Keep rain out along the upright edge of a cargo door. A flat metal strip, 20 mm wide, runs up the door pillar and faces the door; when latched, the door's frame stops 7 mm in front of it, give or take a millimetre. Similar seals run along the top and bottom of the doorway, 571 mm apart between their facing edges, and this one must meet both without a gap. The door is shut by hand, so it mustn't need much force. It is opened many times a day, from −10 to 40 °C, and 2,000 lengths a year are needed.

A gap that varies by a millimetre and a door shut by hand ask for something soft with a long squeeze. A hollow profile gives that, because its wall folds before the material itself is crushed.

The section is a D of sponge rubber foam, 10 mm high and 10 mm wide with a 1.5 mm wall. In the 7 mm gap it is squeezed by 3 mm, so it still touches when the door stands a millimetre off. I estimate 0.04 N/mm, or 23 N over the whole length, still to be tested on a door.

The flat back is glued to the strip and the round side meets the door. At 10 mm it leaves half the strip's width free for placing it.

It is cut from an extruded length with 45° mitres, 591 mm apart along the edge nearer the pillar and 571 mm along the other, and glued to matching mitres on the seals above and below. Square ends don't close the corners: those seals are round over the 5 mm nearest the door, so each square end leaves a notch there, up to 5 mm wide before the door squeezes it, and rain can get through. The designer of those seals is asked for their mitres, which take 10 mm off each end of their facing edges and leave their outer edges as long as they are.

The glued corners shut the air in. A 3 mm hole through the side away from the pillar, 20 mm from each end of the shorter edge, lets it out as the door shuts. Turned end for end, the same piece fits the pillar on the other side of the doorway.

CAD program (CadQuery, mm):

```python
"""Pillar seal."""

import cadquery as cq

DECK_Z = 605
BOX_TUBE = (30, 30, 2)
BEARER = (45, 80, 4)
FLOOR_Z = DECK_Z + BEARER[1] + BOX_TUBE[1]
HEADER_Z = 1382
REBATE = (3, 20)
SEAL = 10
SEAL_WALL = 1.5
AIR_HOLE = (3, 20)  # diameter; from the ends of the shorter edge
DOORWAY_Z = (FLOOR_Z + BOX_TUBE[1], HEADER_Z - BOX_TUBE[1])
SEAL_IN = REBATE[1] - 2 - SEAL / 2  # the seal's middle, from the edge of the doorway


def door_seal(length):
    """A hollow D of sponge EPDM, lying along x (upright on the door pillar), with its flat back on +y.

    Its ends are mitred; length is that of the longer edge, nearer the pillar, on -z.
    """
    profile = cq.Workplane("YZ")
    for half in (SEAL / 2, SEAL / 2 - SEAL_WALL):
        profile = (
            profile.moveTo(0, half)
            .lineTo(half, half)
            .lineTo(half, -half)
            .lineTo(0, -half)
            .threePointArc((-half, 0), (0, half))
            .close()
        )
    seal = profile.extrude(length, both=True)  # with spare length, which the mitres cut off
    low, high = length / 2 + SEAL / 2, length / 2 - 3 * SEAL / 2
    mitres = (
        cq.Workplane("XZ")
        .polyline([(-low, -SEAL), (low, -SEAL), (high, SEAL), (-high, SEAL)])
        .close()
        .extrude(SEAL, both=True)
    )
    air_holes = (
        cq.Workplane("XY", origin=(0, 0, SEAL / 2))
        .pushPoints([(end * (length / 2 - SEAL - AIR_HOLE[1]), (SEAL / 2 - SEAL_WALL) / 2) for end in (-1, 1)])
        .circle(AIR_HOLE[0] / 2)
        .extrude(-2 * SEAL_WALL)  # through one side only
    )
    return seal.intersect(mitres).cut(air_holes)


def make_pillar_seal():
    return door_seal(DOORWAY_Z[1] - DOORWAY_Z[0] - 2 * SEAL_IN + SEAL)


result = make_pillar_seal()
```
